We need the nose of a two-wheeled sumo robot: it gets under the opponent, and it is also the robot's third foot. Datum: the wheel axle's middle, x ahead, z square to the deck.

1. It hangs under a deck whose underside is at z = 20 and whose front edge is at x = 47. M3 screws: (32, ±41) and (40, ±39.7).
2. Standoffs below the deck reach forward to x = 27.2.
3. The tyres are 32 mm across. The robot tips forward until the nose touches the floor, by 5 degrees at most, and may be 100 mm long and wide.
4. A battery behind the nose, its top front edge near x = 54, z = 12.5, must be stopped by it. A floor plate ends at x = 71, z = -5.
5. Loads: 60 N rearward, halfway down.
6. Safe for children's fingers, with an animal's whiskers and mouth.
7. 1,000 a year.

One sheet with one bend gives both the flange and the slope. The flange starts at x = 28.5, just ahead of the standoffs, and its knee lies at x = 47.5, just past the deck's edge. From there the slope falls at 40 degrees for 45.3 mm. It passes the battery's top edge, so it stops the battery, and clears the floor plate by 2 mm. The robot tips 3.9 degrees and is 97.4 mm long.

I choose stainless steel 304, 1.9 mm thick, laser-cut and bent on a brake. The collision gives 60 x 14.6 / (96 x 1.9² / 6) = 15 MPa at the bend, so the thickness is there for weight: about 90 g that keeps the nose down. Stainless needs no paint, which sliding would wear off.

The front edge is cut square and deburred. It can't cut a finger, but its upper corner stands 1.4 mm above the floor. Left square, the sheet's two front corners, at y = ±48, would be points that can prick or scratch a finger, so the laser's outline rounds them to a 3 mm radius. The sides and slots are deburred too. Six raked slots make the whiskers, and a V-shaped slot the mouth.

The part in CadQuery (millimetres):

```python
"""Wedge. z = 0 is the top of the flange, which lies under the middle deck."""

import math
import cadquery as cq

RIGHT, LEFT = -1, 1
SIDES = (RIGHT, LEFT)
M3_HOLE = 3.2
STANDOFF_L = 25
MOTOR_FLATS = 10
BOTTOM_TOP = -MOTOR_FLATS / 2
MIDDLE_Z = BOTTOM_TOP + STANDOFF_L
BODY_W = 96
WEDGE_POSTS = [(32, side * 41) for side in SIDES]
FACE_X = 40
T_SLOT_Y = 39.7
FACE_SCREWS = [(FACE_X, side * T_SLOT_Y) for side in SIDES]
WEDGE_T, WEDGE_BEND_R, WEDGE_ANGLE = 1.9, 2, 40
WEDGE_REAR, WEDGE_KNEE, WEDGE_SLOPE_L = 28.5, 47.5, 45.3
WEDGE_CORNER_R = 3  # front corners, safe for fingers; the front edge, sides and slots are deburred
WHISKERS, WHISKER_W, WHISKER_PITCH, WHISKER_Y = 3, 3.2, 7.6, 19.6
WHISKER_FOOT, WHISKER_L, WHISKER_RAKE = 22.5, 5, 15
MOUTH_HALF_W, MOUTH_FOOT, MOUTH_RISE, MOUTH_W = 17.6, 10.3, 6.2, 2.2
SLOPE_COS, SLOPE_SIN = math.cos(math.radians(WEDGE_ANGLE)), math.sin(math.radians(WEDGE_ANGLE))
TIP_X, TIP_Z = WEDGE_KNEE + WEDGE_SLOPE_L * SLOPE_COS, MIDDLE_Z - WEDGE_SLOPE_L * SLOPE_SIN
EDGE_X, EDGE_Z = TIP_X - WEDGE_T * SLOPE_SIN, TIP_Z - WEDGE_T * SLOPE_COS


def wedge_slots(plane):
    """Whiskers and mouth: x across the robot, y up the slope from the tip."""
    rake = math.tan(math.radians(WHISKER_RAKE))
    slots = cq.Workplane(plane)
    for k in range(WHISKERS):
        inner, outer = WHISKER_Y + k * WHISKER_PITCH, WHISKER_Y + k * WHISKER_PITCH + WHISKER_W
        tops = [(x, WHISKER_FOOT + WHISKER_L + (x - WHISKER_Y) * rake) for x in (outer, inner)]
        whisker = [(inner, WHISKER_FOOT), (outer, WHISKER_FOOT), *tops]
        for side in SIDES:
            slots = slots.polyline([(side * x, y) for x, y in whisker]).close()
    corner = MOUTH_FOOT + MOUTH_RISE
    mouth = [
        (0, MOUTH_FOOT),
        (MOUTH_HALF_W, corner),
        (MOUTH_HALF_W, corner + MOUTH_W),
        (0, MOUTH_FOOT + MOUTH_W),
        (-MOUTH_HALF_W, corner + MOUTH_W),
        (-MOUTH_HALF_W, corner),
    ]
    return slots.polyline(mouth).close().extrude(-WEDGE_T)


inner_knee = WEDGE_KNEE - WEDGE_T * math.tan(math.radians(WEDGE_ANGLE / 2))
tip, edge = (TIP_X, TIP_Z - MIDDLE_Z), (EDGE_X, EDGE_Z - MIDDLE_Z)
slope = cq.Plane(origin=(tip[0], 0, tip[1]), xDir=(0, 1, 0), normal=(SLOPE_SIN, 0, SLOPE_COS))

wedge = (
    cq.Workplane("XZ")
    .polyline([(WEDGE_REAR, 0), (WEDGE_REAR, -WEDGE_T), (inner_knee, -WEDGE_T), edge, tip, (WEDGE_KNEE, 0)])
    .close()
    .extrude(BODY_W / 2, both=True)
    .edges(cq.selectors.NearestToPointSelector((WEDGE_KNEE, 0, 0)))
    .fillet(WEDGE_BEND_R + WEDGE_T)
    .edges(cq.selectors.NearestToPointSelector((inner_knee, 0, -WEDGE_T)))
    .fillet(WEDGE_BEND_R)
    .edges()
    .filter(lambda e: abs(e.Length() - WEDGE_T) < 0.01 and e.Center().x > WEDGE_KNEE)
    .fillet(WEDGE_CORNER_R)
    .cut(wedge_slots(slope))
    .copyWorkplane(cq.Workplane("XY"))
    .pushPoints(WEDGE_POSTS + FACE_SCREWS)
    .hole(M3_HOLE)
)

result = wedge
```
